- Turns a toothed belt back at the free end of a linear axis in a benchtop screwdriving gantry.
- Datum: the axle's centre line, at the middle of the belt's width.
- Belt: HTD 3M, 15 mm wide, teeth inward and 1.2 mm high, driven by a pulley with 24 teeth. Its two runs are parallel, 22.2 mm apart between the roots of their teeth, and it must not wander sideways.
- Two ball bearings, 8 × 16 × 5 mm, carry the part. Their outer faces are 17 mm apart, centred on the datum. The inner rings, 10.6 mm across, stand still and must not be touched.
- A fork surrounds it: cheeks 19.1 mm apart, back wall 16 mm from the axis, with a 3.5 mm radius in the corners between them.
- Each belt run pulls with 55 N at rest and 170 N at peak, so up to 340 N on the part, at about 670 rpm.
- Dry indoor air. 600 a year.

The belt sets the running diameter at 22.2 mm, and the bearings inside leave 3.1 mm of wall over them. At 340 N the belt presses on the lands between the track's grooves, 1.1 mm of every 2.9 mm, with 340 / (22.2 × 15) × 2.9 / 1.1 = 2.7 MPa, so 6061-T6 aluminium is enough and keeps the turning mass small.

A smooth track would be wrong for this belt: its teeth would stand on the track, hold each run 1.2 mm too far out and wear at their tips. So the track has 24 HTD 3M grooves, as on the driving pulley, with 22.2 mm kept across their lands. They are 1.25 mm deep and leave 1.85 mm of wall over the bearings. A hob can't pass between fixed flanges, so these are rings of the same aluminium, glued with epoxy to steps 19 mm across, which lie deeper than the grooves. A press fit would squeeze the bearing seats under them. The model shows the rings in place, as one body with the track.

It is turned from bar. The second bearing seat is bored in soft jaws, which hold the part true to its finished outside. Then the grooves are hobbed, with the part on a mandrel through both seats, and the flanges are glued on.

Both seats are 15.99 mm, a light press on the 16 mm outer rings, and 5 mm deep with a lead-in chamfer. Between them the bore is 13 mm. That leaves a 1.5 mm shoulder for each outer ring and stays clear of the inner one.

Flanges 28 mm across and 0.8 mm thick keep the belt on. The track between them is 15.4 mm wide, so the belt has 0.2 mm each side. The flanges run beside the fork's rounded corners and clear them by 3.5 − √(1.5² + 2.45²) = 0.6 mm.

The model, in build123d:

```python
"""Idler. The axle's centre line is the z axis; the middle of the belt's width, the brief's datum, lies at z = 10.5."""

from build123d import *

RIGHT, LEFT, BACK, FRONT, UP, DOWN = (Vector(v) for v in ((1, 0, 0), (-1, 0, 0), (0, 1, 0), (0, -1, 0), (0, 0, 1), (0, 0, -1)))
CUT = Mode.SUBTRACT


def aim(at, way):
    return Location(Plane(at, z_dir=way))


BEARING_SEAT = 15.99
BELT_IN = 11.1
FLANGE_D = 28
IDLER_Z = (2, 19)
PULLEY_TEETH = 24


def outline(points):
    """A polygon; a third number rounds that corner."""
    with BuildSketch() as sketch:
        Polygon(*[p[:2] for p in points], align=None)
        for u, v, radius in (p for p in points if len(p) == 3 and p[2]):
            fillet(sketch.vertices().sort_by_distance((u, v, 0))[0], radius)
    return sketch.sketch


def spun(points, mode=Mode.ADD):
    """A body of revolution about z, from (radius, z) points."""
    add(revolve(Plane.XZ * outline(points), Axis.Z, mode=Mode.PRIVATE), mode=mode)


def seat(d, at, way, depth, lead=0.4):
    """A bore with a lead-in chamfer."""
    with Locations(aim(at, way)):
        spun([(0, 0), (d / 2 + lead, 0), (d / 2, lead), (d / 2, depth), (0, depth)], CUT)


with BuildPart() as part:
    # The flanges are rings, glued to 19 mm steps after hobbing; drawn as one with the track
    low, high, rim = *IDLER_Z, FLANGE_D / 2
    spun([(6.5, low), (rim, low), (rim, low + 0.8), (BELT_IN, low + 0.8), (BELT_IN, high - 0.8), (rim, high - 0.8), (rim, high), (6.5, high)])
    with PolarLocations(BELT_IN - 0.3, PULLEY_TEETH):  # HTD 3M grooves, drawn round as on the driving pulley
        spun([(0, low + 0.8), (0.95, low + 0.8), (0.95, high - 0.8), (0, high - 0.8)], CUT)
    seat(BEARING_SEAT, (0, 0, low), UP, 5)  # bearing 688
    seat(BEARING_SEAT, (0, 0, high), DOWN, 5)

result = part.part
```
